The back of the robot's forearm has two places where a dealer can screw on a clip or a small fixture. Each has two M4 threads, 60 mm apart and 8 mm deep, in a flat that is milled 2.5 mm below the crest of the rounded back, and runs out toward both ends. At the place nearer the wrist the flat is only about 64 mm long. Until a place is used, a small plate should close it and keep dirt out of the threads.

Design that plate. We will mill the recess to your outline plus 0.3 mm, within 80 × 20 mm. It should stand no more than 1 mm above that crest, and its screw heads may not stand out. It bears no load. Two go on each arm, so 3,000 a year.

A flat plate with two screws does this job, so I mill it from 6061-T6 flat bar and anodise it, which saves painting such a small piece.

It is 3 mm thick and stands 0.5 mm above the crest. Toward the ends the back falls away, so the plate's edge shows there. At the place nearer the wrist the last 4 mm at each end hang over the flat, with a gap of up to 0.8 mm below, as the back there lies 3.3 mm under its crest. Dirt can get into that gap, but not into the threads, which the screws fill. The thickness is also what countersunk M4 screws need: the countersink takes 2.35 mm and leaves a short straight hole below. The heads end flush.

The outline is 72 mm long, with rounded ends 11.5 mm wide, and swells gently to about 15 mm in the middle. The ends leave about 1.5 mm of metal round each countersink. The plate has no inside corners, and those of the recess have a radius of 6 mm, so both can be cut with an ordinary end mill.

CAD program (FreeCAD, mm):

```python
"""Forearm pad. Its underside, which lies on the milled flat, is x = 0; -x points out of the arm, and y runs along the plate."""

import math
import FreeCAD as App
import Part
from FreeCAD import Vector

X = Vector(1, 0, 0)
ARM_PAD_SIZE = (72, 16, 3)
ARM_PAD_END = 11.5
ARM_PAD_PITCH = 60
CLEARANCE = {2.5: 2.9, 3: 3.4, 4: 4.5, 5: 5.5, 6: 6.6, 8: 9}


def at_x(x, spots):
    return [Vector(x, s[0], s[1]) for s in spots]


def outline(place, level, corners):
    """A closed wire through (u, v, corner radius), laid at that level by place, which is at_x here."""
    points, bends = place(level, corners), []
    for a, b, c, corner in zip(points[-1:] + points, points, points[1:] + points, corners):
        u, v, r = (a - b).normalize(), (c - b).normalize(), corner[2]
        half = u.getAngle(v) / 2
        bends.append((b + u * (r / math.tan(half)), b + (u + v).normalize() * (r / math.sin(half) - r), b + v * (r / math.tan(half))))
    edges = []
    for bend, following in zip(bends, bends[1:] + bends):
        edges.append(Part.Arc(*bend).toShape())
        edges.append(Part.LineSegment(bend[2], following[0]).toShape())
    return Part.Wire(edges)


SINK = 2.3  # diameters


def countersunk(axis, mouths, d, depth):
    """Clearance holes for ISO 10642 screws of that size."""
    r, hole = SINK * d / 2, CLEARANCE[d] / 2
    tools = []
    for mouth in mouths:
        tools.append(Part.makeCone(r, hole, r - hole, mouth, -axis))
        tools.append(Part.makeCylinder(hole, depth, mouth, -axis))
    return tools


def arm_pad_outline(z):
    (long, wide, _), end = ARM_PAD_SIZE, ARM_PAD_END / 2
    half = [(-long / 2, -end, end), (0, -wide / 2, 200), (long / 2, -end, end)]
    return [(way * y, z + way * v, r) for way in (1, -1) for y, v, r in half]


def arm_pad_screws(z):
    return [(-ARM_PAD_PITCH / 2, z), (ARM_PAD_PITCH / 2, z)]


part = Part.Face(outline(at_x, 0, arm_pad_outline(0))).extrude(X * -ARM_PAD_SIZE[2])
for tool in countersunk(-X, at_x(-ARM_PAD_SIZE[2], arm_pad_screws(0)), 4, ARM_PAD_SIZE[2] + 0.2):
    part = part.cut(tool)

result = part.removeSplitter()
Part.show(result)
```
